Each end of a braided air muscle must be clamped for good on a metal end cap. The muscle can pull up to 1,010 N and is proof-loaded to 1,800 N. Measured from the cap's shoulder, there is a neck 15 mm across and 1.5 mm long, then a collar of 16.6 mm up to 3 mm. From 3 to 15 mm the cap is 15.6 mm across with two grooves 0.8 mm deep, and only the braid lies on it. From 15 to 28 mm a 13 mm spigot with 13.5 mm barbs carries a latex tube with a 1.5 mm wall, under the braid. The braid is 17.6 mm across when loose and 0.5 mm thick when pressed. The latex must seal 0.5 MPa. One person fits 160 a year by hand.

A hose crimper closes a soft sleeve evenly all round, so the clamp is a ring of 6061-T4 tube, 21 mm outside with a 1.5 mm wall, cut 30 mm long. Its 18 mm bore slips over the loose braid.

Friction on rubber alone would let the braid creep, so the sleeve grips in three places. Over the two grooves it is pressed in after the braid, which is then held between metal and metal. At the shoulder its lip closes behind the cap's collar, so the sleeve itself can't slide off. Further out it closes to 16.6 mm inside, which squeezes the latex by 30% on the barbs and seals it. I estimate that this holds some 3 kN, and the 1,800 N proof pull checks every one. A crimper's usual plain dies would close the tube to one width, so this sleeve needs its own set with three ribs, one for the lip and one for each groove. They close it to 18.5 mm outside at the ribs and 19.8 mm between them.

The last few millimetres stay unswaged at 18 mm, to spare the braid where it bends. When the filled muscle shortens it swells to some 32 mm, and the braid then bends by about 45 degrees over the sleeve's mouth. A 0.5 mm chamfer would leave a sharp inner corner there, which can saw it through, so the mouth has a round of 1 mm radius, polished before the sleeve is fitted. The metal is left bare.

CAD program (build123d, mm):

```python
"""Ferrule."""

import math
from build123d import *

CAP_NECK = 3
SPIGOT_L = 28
LOCK_D, LOCK_DEEP, LOCK_PITCH, LOCK_LAND, LOCKS, BRAID_SWAGED = 15.6, 0.8, 6, 1.5, 2, 0.5
LOCK_END, SWAGE_D = CAP_NECK + LOCKS * LOCK_PITCH, LOCK_D + 2 * BRAID_SWAGED
LIP_D, LIP_L = SWAGE_D - 2 * LOCK_DEEP, 1.5  # the same dies close the ferrule's lip behind the cap's collar
FERRULE_ID, FERRULE_OD, FERRULE_L, FERRULE_MOUTH, SWAGE_L = 18, 21, 30, 1, 26  # as cut; its mouth has a polished round, and is left unswaged
EDGE = 0.3


def turned(profile):
    """A piece revolved about z from its half section (r, z)."""
    with BuildPart() as piece:
        with BuildSketch(Plane.XZ):
            Polygon(*profile, align=None)
        revolve(axis=Axis.Z)
    return piece.part


def lock_profile(grown=0):
    """The grooves (r, z) that lock the braid, from the cap's collar to the bladder's end."""
    r, flank = LOCK_D / 2 + grown, LOCK_PITCH / 2 - LOCK_LAND
    groove = [(r, 0), (r - LOCK_DEEP, flank), (r - LOCK_DEEP, flank + LOCK_LAND), (r, 2 * flank + LOCK_LAND)]
    return [(r, -CAP_NECK), *((x, -CAP_NECK - LOCK_LAND / 2 - k * LOCK_PITCH - z) for k in range(LOCKS) for x, z in groove), (r, -LOCK_END)]


def make_ferrule(swaged=True):  # its wall thickens where the dies close it
    def outside(r):
        return math.sqrt(r**2 + (FERRULE_OD**2 - FERRULE_ID**2) / 4)

    r = FERRULE_ID / 2
    mouth = [(r, -FERRULE_L), (FERRULE_OD / 2, -FERRULE_L)]
    profile = [(r, 0), *mouth, (FERRULE_OD / 2, 0)]
    if swaged:
        barrel = [*lock_profile(BRAID_SWAGED), (SWAGE_D / 2, -SWAGE_L), (r, -SPIGOT_L)]
        lip = [(LIP_D / 2, 0), (LIP_D / 2, -LIP_L)]
        profile = [*lip, (SWAGE_D / 2, -LIP_L), *barrel, *mouth, *((outside(x), z) for x, z in [*lip, (SWAGE_D / 2, -LIP_L - EDGE), *barrel][::-1])]
    body = turned(profile)
    with BuildPart() as ferrule:
        add(body)
        fillet(ferrule.faces().sort_by(Axis.Z)[0].inner_wires()[0].edges(), FERRULE_MOUTH)  # the braid bends over it
    return ferrule.part


result = make_ferrule()
```
